This flat piece ties a wheel drive to the deck of a toy-sized robot car. One stands on each side of each drive. Heights are measured from the wheel axle.

Requirements:
- Two M3 screws, 8.75 mm above and below axle height, clamp the piece flat against the drive.
- The deck is 2.5 mm thick, give or take 0.25, with its underside 15.5 mm below the axle. Its opening for the piece is 12.1 mm long, and either a slot 3.1 wide or a notch open to the deck's edge.
- The piece comes up through the deck from below and must not pull out upward.
- A second deck lies 17 mm above the axle. The floor is 33 mm below it, and 10 mm must stay clear.
- The drive pulls upward with 14 N, which may all land on one end of the opening.
- The decks are laser-cut from 2.5 mm acrylic, and their wheel cut-outs, 76 x 25 mm, are scrap.
- 160,000 a year, at the lowest cost.

The scrap from the decks is free and the right thickness, so I cut the tab from it by laser. Lying along a cut-out, it takes 33.3 x 15 mm, and two fit in each.

It is a T standing on its head. The stem is 11.8 mm wide and slips through the 12.1 mm opening. The head is 15 x 4.5 mm and catches 1.45 mm under the deck on each side. It ends 20 mm below the axle, 13 above the floor. The stem's top is at 13.3 mm, with 2.5 mm radii.

The two holes are 3.6 mm for M3 screws. Their 0.3 mm of play each way takes up the deck's varying thickness, so the shoulders can be drawn up before the screws are tightened.

With 14 N on one shoulder, the pull and bending at a hole come to about 2.4 MPa, so acrylic is strong enough.

CAD program (CadQuery, mm):

```python
"""Motor tab. T-shaped tab; the origin lies between its two holes, whose play takes up the deck's thickness."""

import cadquery as cq

SHEET = 2.5
TYRE_R = 33
TAB_W = 11.8
TAB_TOP = 13.3
TAB_HEAD = (15, 4.5)
TAB_R = 2.5
TAB_HOLE = 3.6
CASE_HALF_H = 11.5
CASE_FOOT_H = 1.5
MOUNT_PITCH = 17.5
LOWER_TOP = TYRE_R - CASE_HALF_H - CASE_FOOT_H

shoulder = LOWER_TOP - SHEET - TYRE_R
head = cq.Workplane("XY", origin=(0, shoulder - TAB_HEAD[1], 0)).box(
    *TAB_HEAD, SHEET, centered=(True, False, False)
)
tab = (
    cq.Workplane("XY", origin=(0, shoulder, 0))
    .box(TAB_W, TAB_TOP - shoulder, SHEET, centered=(True, False, False))
    .union(head)
    .edges("|Z").edges(">Y").fillet(TAB_R)
    .edges("|Z").edges("<Y").fillet(1)
    .faces(">Z").workplane(origin=(0, 0, 0))
    .pushPoints([(0, -MOUNT_PITCH / 2), (0, MOUNT_PITCH / 2)])
    .hole(TAB_HOLE)
)

result = tab
```
